A camera's head nods on a 4 mm steel pin. One bush at each end of the pin sits in an upright ABS plate and also locates the neck's hub sideways.

What the bush must do:
- Fit a seat 6.92 mm across, 3 mm deep on one side and 2.8 mm on the washer's side, with a flat 3.06 mm from its centre, and not turn in it.
- Go in by hand from the hub's side, and let the pin slide through by hand.
- Fill the space between plate and hub, 0.95 mm on one side. On the other side the space is 1.2 mm and also holds a wave washer, 7 mm inside and 9.8 mm outside, squeezed to about 0.3 mm, which pushes the bush against the hub with up to 4 N.
- Let the hub, 10.4 mm across, come down from above between both bushes without catching.
- Carry up to 8 N across the pin, which bears over at least 2 mm of its length, through a slow swing of 70 degrees, greased.
- 200,000 a year, both sides alike.

Steel on acetal runs quietly with a little grease, and the piece is small and simple enough to mould in numbers. The bore is 4.12 mm, so the pin slides in by hand. Even if one bush took all 8 N on 2 mm of pin, the pressure would be 8 / (4 x 2) = 1 MPa.

The shank is 6.8 mm across and 2.95 mm long, so that it ends inside either plate, with a flat 3 mm from the centre that keeps it from turning. The washer slips over it.

A flange 10 mm across and 0.9 mm thick fills the narrow side with 0.05 mm to spare and leaves 0.3 mm for the washer on the other, so one mould serves both. Its outer edge has a 0.4 mm chamfer: the hub rides over it on the way down and pushes the sprung bush back.

CAD program (OpenSCAD, mm):

```openscad
// Trunnion bush. The neck, coming from above, rides over the flange's chamfer and pushes the left bush back against the wave washer.

$fn = 96;

LEAD_IN = 0.4;
AXLE_D = 4;
GLIDE = 0.12;
BUSH_D = 6.8;
BUSH_FLAT = 3;
BUSH_L = 2.95;
BUSH_FLANGE_D = 10;
BUSH_FLANGE_T = 0.9;
CHAMFER = 0.3;
eps = 0.01;


// The shank, with the flat that keeps it from turning.
module shank() {
    r = BUSH_D / 2;
    intersection() {
        rotate_extrude()
            polygon([
                [0, -eps], [r, -eps], [r, BUSH_L - CHAMFER],
                [r - CHAMFER, BUSH_L], [0, BUSH_L]
            ]);
        rotate([90, 0, 90])
            linear_extrude(2 * BUSH_D, center = true)
                polygon([
                    [-BUSH_D, -1], [BUSH_FLAT, -1], [BUSH_FLAT, BUSH_L - CHAMFER],
                    [BUSH_FLAT - CHAMFER - eps, BUSH_L + eps], [-BUSH_D, BUSH_L + eps]
                ]);
    }
}


module flange() {
    r = BUSH_FLANGE_D / 2;
    rotate_extrude()
        polygon([
            [0, -BUSH_FLANGE_T], [r - LEAD_IN, -BUSH_FLANGE_T],
            [r, LEAD_IN - BUSH_FLANGE_T], [r, 0], [0, 0]
        ]);
}


// The axle's hole, chamfered at both ends.
module bore() {
    r = (AXLE_D + GLIDE) / 2;
    rotate_extrude()
        polygon([
            [0, -BUSH_FLANGE_T - eps], [r + CHAMFER + eps, -BUSH_FLANGE_T - eps],
            [r, CHAMFER - BUSH_FLANGE_T], [r, BUSH_L - CHAMFER],
            [r + CHAMFER + eps, BUSH_L + eps], [0, BUSH_L + eps]
        ]);
}


difference() {
    union() {
        shank();
        flange();
    }
    bore();
}
```
